The battery of a household robot must not rattle in its bay. The pack weighs 77 g and lies flat on a hatch that is screwed on from below. It is 69 mm long, 37 wide and 19 thick, and its long sides are fully rounded, so only the middle 18 mm of its top is flat. Between that flat and the plastic roof of the bay there is a gap of 1.3 mm.

Design the piece that fills this gap and presses the pack down. Two are used, 40 mm apart along the pack, 200,000 a year in all. They must stay on the roof while the battery is changed, and allow for packs that vary by a few tenths.

Soft polyurethane foam, 2 mm thick, is squeezed to 1.3 mm, about a third. If the gap grows by a few tenths the pad still presses, and if it shrinks the hatch can still be screwed down.

Each pad is 10 mm long and 26 wide. It lies across the pack and reaches past the flat onto the rounded sides, where it still touches over about 25 mm of its width. Two short pads press toward both ends and need less foam than one long sheet.

The foam is bought with an adhesive face and die-cut, so the pad sticks to the roof and stays there when the pack comes out. The corners are rounded by 1 mm, so that they don't lift first.

CAD program (build123d, mm):

```python
"""Cell pad."""

from build123d import *

DRAFT = 0.6
PAD_L = 10
PAD_W = 26
PAD_T = 2


def oblong(x0, x1, y0, y1, corner=0, grow=0):
    with BuildSketch() as plan:
        with Locations(((x0 + x1) / 2, (y0 + y1) / 2)):
            Rectangle(abs(x1 - x0) + 2 * grow, abs(y1 - y0) + 2 * grow)
        if corner:
            fillet(plan.vertices(), corner + grow)
    return plan.sketch


def prism(plan, z0, z1, draft=DRAFT):
    """A plan extruded from z0 to z1; the draft narrows it on the way."""
    faces = [face if face.normal_at().Z > 0 else -face for face in plan.faces()]
    solids = [Solid.extrude_taper(face, (0, 0, abs(z1 - z0)), draft) if draft else Solid.extrude(face, (0, 0, abs(z1 - z0))) for face in faces]
    return Compound([(solid if z1 > z0 else solid.mirror(Plane.XY)).moved(Location((0, 0, z0))) for solid in solids])


def pad(plan, z0, z1, draft=DRAFT):
    add(prism(plan, z0, z1, draft))


with BuildPart() as foam:
    pad(oblong(-PAD_L / 2, PAD_L / 2, -PAD_W / 2, PAD_W / 2, 1), 0, PAD_T, 0)

result = foam.part
```
